- Joins the last reducer of a welding robot to its cast aluminium wrist, and closes the gear room between them.
- Datum: the wrist neck's end face, x outward; mm.
- Neck: bore Ø84, 5 deep, face Ø116; ten M4 threads on Ø106, from 18°.
- Behind: a bearing sleeve with a Ø42 spigot and four M4 on Ø58, its flange at x = −3. The ring must also hold that sleeve's bearing (Ø35) and shim at x = 0.
- In front: reducer seat at x = 16, spigot Ø67 × 5, flange Ø104; M5 on Ø94 at 36° steps, without 0° and 180°.
- A 17 mm shaft seal, Ø30 × 7, sits between.
- A 5 mm gauge plate sets zero at 180°, on the front edge.
- Loads: 98 N m of twist; 245 N acting 177 ahead and 100 aside.
- 300 a year.

Sleeve, neck and reducer must share one axis, so a single turned ring centres all three. It is cut from C45 bar in two chuckings and blackened. Steel gives the reducer's M5 strong threads in 16 mm of thickness.

Behind, a spigot 3 mm long fits the neck, and its 42 mm bore centres the sleeve. The opening then narrows to 30 mm. That shoulder holds the 35 mm bearing through its shim, and the same bore takes the shaft seal. In front, a 67 mm recess centres the reducer.

The ring's ten screws stand on 106 mm, partly under the reducer's 104 mm flange. Their heads are therefore sunk 4.5 mm, and sit halfway between the M5 threads. At 98 N m each carries 98 / 0.053 / 10 = 185 N sideways, which friction holds easily.

The outside is 120 mm, which leaves 3 mm round the sunk heads and room for the gauge slot.

The model, in CadQuery:

```python
"""Wrist ring. The brief's x runs along z here, and the neck's end face lies at z = 125."""

import math
import cadquery as cq

LEAD_IN = 0.5     # chamfer at seats and spigots
PITCH = {4: 0.7}
TAP_DRILL = {4: 3.3}
CLEAR = {4: 4.5}
TAP_RUN_OUT = 3   # pitches drilled past a blind thread
POINT = math.tan(math.radians(20))   # length of a 140 degree drill point, to its radius
ZERO_PIN = 5
SLIP = 0.02       # a side, off a spigot or shaft that slides into an H7 bore

# size 25
WAVE_6_SPIGOT_D = 67
WAVE_6_REAR = -5
WAVE_6_CIRCLE = 94
WAVE_6_SCREWS = 10

NECK_END = 125
NECK_SEAT_D = 84
SLEEVE_SEAT = NECK_END - 3
SLEEVE_D = 42
REDUCER_6_X = 141
RING_6_SEAT = REDUCER_6_X - 4.5
RING_6_SEAL_D = 30
WRIST_RING_D = 120

FLANGE_6_SPOTS = [
    (WAVE_6_CIRCLE / 2 * math.cos(2 * math.pi * k / WAVE_6_SCREWS),
     WAVE_6_CIRCLE / 2 * math.sin(2 * math.pi * k / WAVE_6_SCREWS))
    for k in range(WAVE_6_SCREWS) if k not in (0, WAVE_6_SCREWS // 2)
]

# The turned profile, with every outer corner broken
neck_r = NECK_SEAT_D / 2 - SLIP
ring_r = WRIST_RING_D / 2
sleeve_r = SLEEVE_D / 2
seal_r = RING_6_SEAL_D / 2
spigot_r = WAVE_6_SPIGOT_D / 2
spigot_floor = REDUCER_6_X + WAVE_6_REAR - 0.5

ring = (
    cq.Workplane("XZ")
    .polyline([
        (neck_r - LEAD_IN, SLEEVE_SEAT),
        (neck_r, SLEEVE_SEAT + LEAD_IN),
        (neck_r, NECK_END),
        (ring_r - LEAD_IN, NECK_END),
        (ring_r, NECK_END + LEAD_IN),
        (ring_r, REDUCER_6_X - LEAD_IN),
        (ring_r - LEAD_IN, REDUCER_6_X),
        (spigot_r + LEAD_IN, REDUCER_6_X),
        (spigot_r, REDUCER_6_X - LEAD_IN),
        (spigot_r, spigot_floor),
        (seal_r + LEAD_IN, spigot_floor),
        (seal_r, spigot_floor - LEAD_IN),
        (seal_r, NECK_END + LEAD_IN),
        (seal_r + LEAD_IN, NECK_END),
        (sleeve_r, NECK_END),
        (sleeve_r, SLEEVE_SEAT + LEAD_IN),
        (sleeve_r + LEAD_IN, SLEEVE_SEAT),
    ])
    .close()
    .revolve(360, (0, 0), (0, 1))
)

# sleeve threads
thread_end = SLEEVE_SEAT + 8
core = TAP_DRILL[4] / 2
floor = thread_end + TAP_RUN_OUT * PITCH[4]
tap = (
    cq.Workplane("XZ")
    .polyline([
        (0, SLEEVE_SEAT),
        (4 / 2, SLEEVE_SEAT),
        (4 / 2, thread_end),
        (core, thread_end),
        (core, floor),
        (0, floor + core * POINT),
    ])
    .close()
    .revolve(360, (0, 0), (0, 1))
    .val()
)
ring = ring.cut(
    cq.Workplane("XY").polarArray(58 / 2, 45, 360, 4).eachpoint(lambda loc: tap.moved(loc))
)

# zero slot, open toward -x from its round end
ring = (
    ring.faces(">Z").workplane(origin=(0, 0, REDUCER_6_X))
    .center(0.5 - ring_r - 7 / 2, 0)
    .slot2D(7 + ZERO_PIN, ZERO_PIN)
    .cutBlind(-6)
)

# screw seats and screw holes
ring = (
    ring.faces(">Z").workplane(origin=(0, 0, REDUCER_6_X))
    .polarArray(106 / 2, 18, 360, 10)
    .cboreHole(CLEAR[4], 8, REDUCER_6_X - RING_6_SEAT)
)

# reducer threads
ring = (
    ring.faces(">Z").workplane(origin=(0, 0, REDUCER_6_X))
    .pushPoints(FLANGE_6_SPOTS)
    .hole(5)
)

result = ring
```
